- Closes the foot of a hollow fork leg on a field robot and holds its two side plates apart there.
- Side plates: powder-coated aluminium, parallel, inner faces 25.4 mm apart. Each has two 5.5 mm holes for M5 through bolts, 45 mm either side of the leg's centre line and 6.35 mm above its foot.
- Edge strips: they lean inward by 2.5° a side and leave 138.5 mm between them at the foot.
- A drive chain runs inside some of the legs. Its lowest point is 23.7 mm above the foot.
- Load: clamping by the two bolts, and knocks from stones.
- The foot runs 245 mm above wet soil. Water and chain oil that get into the leg must get out.
- 40 a year.

This is a spacer and a floor in one, so a length of 25.4 x 12.7 mm flat bar does it: the bar's width is already the distance between the plates. I saw it square to 138 mm. The strips lean so little that square ends still clear them by about 0.2 mm at the tightest point, and no mitre is needed.

Two 5.5 mm cross holes, 90 mm apart, take the through bolts at mid-thickness. The 12.7 mm height leaves 11 mm under the chain. A 12 mm hole straight down through the middle drains the leg, and is large enough not to clog at once with mud. The same piece serves legs with and without a chain. 6061 with powder coat matches the rest of the leg and avoids a steel joint in the wet.

The model, in build123d:

```python
"""Fork sill. y points up the leg, whose foot is at y = -6.35; z runs from one side plate's inner face, at z = 0, to the other's."""

import math
from build123d import *

CLEAR = {3: 3.4, 4: 4.5, 5: 5.5, 6: 6.6, 8: 9, 10: 11}
FORK_TOP = 773
FORK_FOOT = 245
FORK_HALF = 105
FORK_TAPER = 2.5
STRIP_W = 25.4
STRIP_T = 12.7
SILL_BOLT = 45
SILL_DRAIN = 12
Y = Vector(0, 1, 0)
Z = Vector(0, 0, 1)
ON_FOOT = (Align.CENTER, Align.CENTER, Align.MIN)
CUT = Mode.SUBTRACT
BOTH = (-1, 1)


def cos(angle):
    return math.cos(math.radians(angle))


def tan(angle):
    return math.tan(math.radians(angle))


def rods(spots, along, d, length, mode=Mode.ADD):
    with Locations(*[Plane(spot, z_dir=along) for spot in spots]):
        Cylinder(d / 2, length, align=ON_FOOT, mode=mode)


def bores(spots, along, d, depth):
    rods(spots, along, d, depth, CUT)


FORK_H = FORK_TOP - FORK_FOOT
SILL_HALF = FORK_HALF - (FORK_H - STRIP_T / 2) * tan(FORK_TAPER) - STRIP_T / cos(FORK_TAPER) - 0.5

with BuildPart() as part:
    Box(2 * SILL_HALF, STRIP_T, STRIP_W, align=ON_FOOT)
    bores([(s * SILL_BOLT, 0, 0) for s in BOTH], Z, CLEAR[5], STRIP_W)
    bores([(0, -STRIP_T / 2, STRIP_W / 2)], Y, SILL_DRAIN, STRIP_T)

result = part.part
```
